An upright servo drives a screw that works a car's pedal. This part holds the servo, shaft up, in front of a flat plate.

- The motor's axis is 51 mm from the plate.
- The servo's face is 60 mm square, with a 50 mm spigot 3 mm high and four 5.8 mm holes at 24.75 mm each way from the axis. M5 screws 16 mm long come up through its 7 mm flange.
- The plate has two holes for M5 screws, 28 mm apart, and a hole for a 4 mm dowel midway. All lie 5 mm above the motor's face.
- A coupling 30 mm across begins 14 mm above the motor's face.
- The servo weighs 1.2 kg and gives up to 1.6 N m.
- Motor and screw must stay in line when the servo is changed. Sixty are needed a year.

The loads are small: 1.6 N m on screws 28 mm apart is 57 N. The servo's weight, 12 N at 51 mm from the plate, adds 0.6 N m; over the 5 mm from the screws down to the block's lower edge that is 120 N, or 60 N a screw. The worse screw takes 117 N, and an M5 holds thousands. Position matters more, so I mill the bracket from a 6061-T6 block, with the 50 mm bore cut from the side that meets the servo.

It is 10 mm thick. That fits below the coupling, puts the plate's fixings at mid-thickness, and gives the motor's M5 screws 9 mm of thread. The spigot centres the servo in the bore, whose edge has a lead-in, so a new motor returns to the same place.

The block is 62 mm wide and reaches 31 mm past the axis, which leaves 6 mm of metal round the bore. Its rear face bears on the plate, with two M5 threads and a tight dowel hole between them. The dowel fixes the bracket sideways while the screws are tightened. The front corners are rounded to 4 mm.

CAD program (FreeCAD, mm):

```python
"""Motor bracket."""

import math
import FreeCAD as App
import Part
from FreeCAD import Vector

PITCH = {3: 0.5, 4: 0.7, 5: 0.8, 6: 1, 8: 1.25, 10: 1.5}
DOWEL_D, DOWEL_L, DOWEL_SEAT = 4, 16, 3.97
LEAD_IN = 0.5
SERVO_SQ = 60
SERVO_SPIGOT = 50
SERVO_PCD = 70
SERVO_BOLT = SERVO_PCD / 2 / math.sqrt(2)
SCREW_OFF = 51  # from the plate's face to the screw's axis
BRACKET_T = 10
BRACKET_SCREW_Y = 14
BLOCK_R = 4
UP = Vector(0, 0, 1)
DOWN = Vector(0, 0, -1)
REAR = Vector(1, 0, 0)
BOTH = (-1, 1)


def corners(x, y):
    return [(i * x, j * y) for i in BOTH for j in BOTH]


def bore(d, depth, at, facing):
    """A flat-bottomed hole at a point of the face that looks along facing."""
    return Part.makeCylinder(d / 2, depth, at, facing * -1)


def lead_in(d, at, facing):
    return Part.makeCone(d / 2 + LEAD_IN, d / 2, LEAD_IN, at, facing * -1)


def tapped(d, depth, at, facing):
    """A blind thread, drilled three pitches deeper."""
    return [
        bore(d, depth, at, facing),
        bore(d - PITCH[d], depth + 3 * PITCH[d], at, facing),
    ]


def block_plan(front, width):
    """A block that stands out from a pedal plate, about the screw's axis."""
    x, y, r = -front, width / 2, BLOCK_R
    k = r * (1 - math.sqrt(0.5))  # from the square corner to the middle of its arc
    edges = [
        Part.makePolygon([
            Vector(x + r, -y, 0),
            Vector(SCREW_OFF, -y, 0),
            Vector(SCREW_OFF, y, 0),
            Vector(x + r, y, 0),
        ]).Edges,
        [Part.Arc(Vector(x + r, y, 0), Vector(x + k, y - k, 0), Vector(x, y - r, 0)).toShape()],
        [Part.LineSegment(Vector(x, y - r, 0), Vector(x, r - y, 0)).toShape()],
        [Part.Arc(Vector(x, r - y, 0), Vector(x + k, k - y, 0), Vector(x + r, -y, 0)).toShape()],
    ]
    return Part.Face(Part.Wire(sum(edges, [])))


def plate_fixings(height, half, d, *dowels):
    """Two threads, and dowel holes at (y, z), in the face that stands on the pedal plate."""
    holes = []
    for j in BOTH:
        holes += tapped(d, 12, Vector(SCREW_OFF, j * half, height), REAR)
    for y, z in dowels:
        at = Vector(SCREW_OFF, y, z)
        holes.append(bore(DOWEL_SEAT, DOWEL_L / 2 + 1.5, at, REAR))
        holes.append(bore(DOWEL_D - 0.2, DOWEL_L / 2 + 2, at, REAR))
    return holes


bracket = block_plan(SERVO_SQ / 2 + 1, SERVO_SQ + 2).extrude(Vector(0, 0, BRACKET_T))
holes = [
    bore(SERVO_SPIGOT, BRACKET_T, Vector(0, 0, 0), DOWN),
    lead_in(SERVO_SPIGOT, Vector(0, 0, 0), DOWN),
]
for x, y in corners(SERVO_BOLT, SERVO_BOLT):
    holes.append(bore(5, BRACKET_T, Vector(x, y, BRACKET_T), UP))
holes += plate_fixings(BRACKET_T / 2, BRACKET_SCREW_Y, 5, (0, BRACKET_T / 2))
for hole in holes:
    bracket = bracket.cut(hole)

result = bracket.removeSplitter()
Part.show(result)
```
